The wheels of a light indoor robot are built up from flat layers, and this is the innermost, next to the motor; two wheels a robot make 6,000 a year. It must centre the wheel on a plastic shaft 5.4 mm across with two flats 3.7 mm apart, whose axis runs 20 mm above the floor, and it is clamped to the other layers by two M3 bolts 16 mm apart, centred on the shaft and on a line square to the flats. A plastic plate in the next layer takes the motor's torque with 0.1 mm of play on the shaft, and each wheel carries about 1.3 N.

Centring is the job here, since the plate next door takes the torque. The axle height makes the disc 40 mm across, and at 1.3 N its edge can roll on the floor as it is. Card of 1.5 mm is enough, cut in one stroke of a steel-rule die. Outline and holes come from the same die, so the rim runs true to the shaft hole.

That hole has the shaft's own shape, with both flats, but is cut 0.1 mm tight: 5.3 mm across and 3.6 mm between the flats. Card gives that much, so the disc pushes on by hand and sits without play. A loose hole would let the wheel sit off centre and wobble.

The tight flats do feel the torque first, until the plate has taken up its play. The card may yield a little there, and the wheel should be pulled off seldom. The bolt holes are 3.2 mm, free on M3.

The part in CadQuery (millimetres):

```python
"""Wheel ply."""

import cadquery as cq

CARD = 1.5  # E-flute corrugated board, drawn solid
BOLT_HOLE = 3.2
WHEEL_D = 40.0
WHEEL_BOLTS = 16.0
WHEEL_GRIP = 0.1
SHAFT_D = 5.4
SHAFT_FLATS = 3.7


def shaft_bar(length, tight=0.0):
    """The TT gearmotor's double-D shaft."""
    flats = cq.Workplane("XY").rect(SHAFT_FLATS - tight, SHAFT_D + 1).extrude(length)
    return cq.Workplane("XY").circle((SHAFT_D - tight) / 2).extrude(length).intersect(flats)


result = (
    cq.Workplane("XY")
    .circle(WHEEL_D / 2)
    .pushPoints([(-WHEEL_BOLTS / 2, 0), (WHEEL_BOLTS / 2, 0)])
    .circle(BOLT_HOLE / 2)
    .extrude(CARD)
    .cut(shaft_bar(CARD, WHEEL_GRIP))
)
```
